- Covers the filling mouth of a drone's granule hopper; opened and shut by a gloved hand at every refill.
- Datum: middle of the neck's rear face, at the height of its rim.
- Neck: 282 mm wide and 150 mm from rear to front, outside corners R 16; its opening is 262 x 130 mm, in the middle.
- Two hinge eyes on the neck at 100 mm left and right: 3 mm pins, 12 mm behind the rear face and 12 mm below the rim, with 7.2 mm between their ears. Each hinge's leaf, 3 mm thick, lies on the rear face, with its top 15.5 mm below the rim. The lid should stop at 105°.
- At the front a fixed catch, 16 mm wide, stands 4.7 mm out from the neck; its underside is 15 mm below the rim.
- A rubber lip seal is glued under the roof. Its flange is 1.5 mm thick, its top 3.5 mm above the rim, and it pushes back with about 10 N.
- Full sun, rain, fertiliser dust. 2,000 a year.

Full sun rules out ABS, which goes brittle; ASA moulds alike and weathers well. Walls are 2.5 mm. The skirt stands 3 mm off the neck, which makes the lid 293 x 161 mm and 18 mm high without latch and lugs, and three ribs stiffen the roof.

The latch is part of the moulding, so there is no spring to lose. Two slits free a tongue 66 mm wide, thinned to about 1.4 mm, with a window that snaps over the catch and a ledge for a gloved finger. It bends 1.7 mm over 17 mm of length: 1.5 x 1.4 x 1.7 / 17² = 1.2% strain, which ASA should bear; repeated use is to be tested. A slide in the mould forms the window.

Two lugs, 6.4 mm wide, fit between the hinge ears, with 3.2 mm holes for the pins. A heel on each lug meets the hinge at 105° and stops the lid.

CAD program (CadQuery, mm):

```python
"""Hopper lid, drawn shut. The brief's datum lies at (0, -28, 933); y points to the front and z up."""

import math
import cadquery as cq

SIDES = (1, -1)
DRAFT = 1
FINE_DRAFT = 0.6
COVER_WALL = 2.5
NECK_HALF = 141
NECK_REAR = -28
NECK_FRONT = 122
NECK_R = 16
LID_Z, LID_TOP, LID_GAP = 921, 939, 3
HINGE_X = 100
HINGE_OUT = 12
HINGE_PIN = 3
HINGE_EYE = 4.5
LEAF_T = 3
LID_OPEN = 105
LUG_HALF = 3.2
LATCH_Z = 915
LATCH_HALF = 33
CATCH_Z = 918
CATCH_HALF = 8


def tan(degrees):
    return math.tan(math.radians(degrees))


def polar(r, degrees):
    return r * math.cos(math.radians(degrees)), r * math.sin(math.radians(degrees))


def oblong(x0, x1, y0, y1, z, r=0):
    """A level rectangular outline, with its corners rounded."""
    wire = cq.Wire.makePolygon([cq.Vector(x0, y0, z), cq.Vector(x1, y0, z), cq.Vector(x1, y1, z), cq.Vector(x0, y1, z)], close=True)
    return wire.fillet2D(r, wire.Vertices()) if r > 0 else wire


def drafted(x0, x1, y0, y1, z0, z1, r=0, draft=DRAFT):
    """An extrusion that narrows from z0 to z1, with the same corner radius at both ends."""
    by = abs(z1 - z0) * tan(draft)
    ends = [oblong(x0, x1, y0, y1, z0, r), oblong(x0 + by, x1 - by, y0 + by, y1 - by, z1, r)]
    return cq.Workplane(obj=cq.Solid.makeLoft(ends, True))


def neck_block(out, z0, z1):
    """A drafted block that stands out from the neck all round."""
    return drafted(-NECK_HALF - out, NECK_HALF + out, NECK_REAR - out, NECK_FRONT + out, z0, z1, NECK_R + out)


HEEL = polar(11, 360 - math.degrees(math.acos((HINGE_OUT - LEAF_T) / 11)) - LID_OPEN)  # meets the hinge's leaf when the lid is open
LID_LUG = [(7.5, 12), (7.5, 0), (HINGE_EYE, 0), polar(HINGE_EYE, -40), polar(HINGE_EYE, -75), HEEL, polar(HINGE_EYE + 0.5, 140)]
LATCH_FOOT = NECK_FRONT + LID_GAP + (LID_Z - LATCH_Z) * tan(DRAFT)


def latch_cuts():
    """The window that takes the catch, and the two slits that free the latch."""
    slit_top = LID_TOP - 4
    return (
        cq.Workplane("XZ", origin=(0, NECK_FRONT + LID_GAP - 1, 0))
        .center(0, CATCH_Z + 3)
        .rect(2 * (CATCH_HALF + 1), 6)
        .center(0, (LID_Z + slit_top) / 2 - CATCH_Z - 3)
        .pushPoints([(s * (LATCH_HALF + 1), 0) for s in SIDES])
        .rect(2, slit_top - LID_Z)
        .extrude(-5)
    )


def lid_moulding():
    skirt = NECK_FRONT + LID_GAP
    ceiling = LID_TOP - COVER_WALL
    lid = neck_block(LID_GAP + COVER_WALL, LID_Z, LID_TOP).edges(">Z").fillet(3)
    lid = (
        lid.cut(neck_block(LID_GAP, LID_Z, ceiling))
        .edges(cq.selectors.BoxSelector((-200, -200, ceiling - 0.1), (200, 200, ceiling + 0.1)))
        .fillet(COVER_WALL / 2)
    )
    for x in (-80, 0, 80):
        lid = lid.union(drafted(x - 0.8, x + 0.8, NECK_REAR + 14, NECK_FRONT - 14, LID_TOP - 2, LID_TOP - 9))
    lid = lid.edges(
        cq.selectors.BoxSelector((-90, NECK_REAR + 10, ceiling - 0.1), (90, NECK_FRONT - 10, ceiling + 0.1))
    ).fillet(COVER_WALL / 4)

    latch = (
        cq.Workplane("YZ")
        .polyline([(skirt, LID_Z), (LATCH_FOOT, LATCH_Z), (skirt + 1.2, LATCH_Z), (skirt + 1.2, LID_Z)])
        .close()
        .extrude(LATCH_HALF, both=True)
    )
    lid = lid.union(latch)
    lid = lid.union(drafted(-LATCH_HALF, LATCH_HALF, LATCH_FOOT, skirt + 14, LATCH_Z, LATCH_Z - 3, draft=30))  # finger ledge and lead-in
    thinning = cq.Workplane("XY", origin=(0, skirt + 1.2, LID_Z)).box(
        2 * LATCH_HALF, 2.8, LID_TOP - 4 - LID_Z, centered=(True, False, False)
    )
    lid = lid.cut(thinning)  # the latch is thinned so that it springs
    lid = lid.cut(latch_cuts())
    root = cq.selectors.NearestToPointSelector((0, skirt + 1.2, LID_TOP - 4))
    foot = cq.selectors.NearestToPointSelector((0, skirt + 1.2, LATCH_Z))
    lid = lid.edges(root + foot).fillet(COVER_WALL / 4)  # the latch's root and foot

    for s in SIDES:
        lug = (
            cq.Workplane("YZ", origin=(s * HINGE_X, NECK_REAR - HINGE_OUT, LID_Z))
            .polyline(LID_LUG)
            .close()
            .extrude(LUG_HALF + 1, both=True)
            .intersect(drafted(s * HINGE_X - LUG_HALF, s * HINGE_X + LUG_HALF, -80, 0, LID_Z - 9, LID_TOP, draft=FINE_DRAFT))
        )
        lid = lid.union(lug)
    return lid


pin_hole = (
    cq.Workplane("YZ", origin=(0, NECK_REAR - HINGE_OUT, LID_Z))
    .circle((HINGE_PIN + 0.2) / 2)
    .extrude(NECK_HALF, both=True)
)

result = lid_moulding().cut(pin_hole)
```
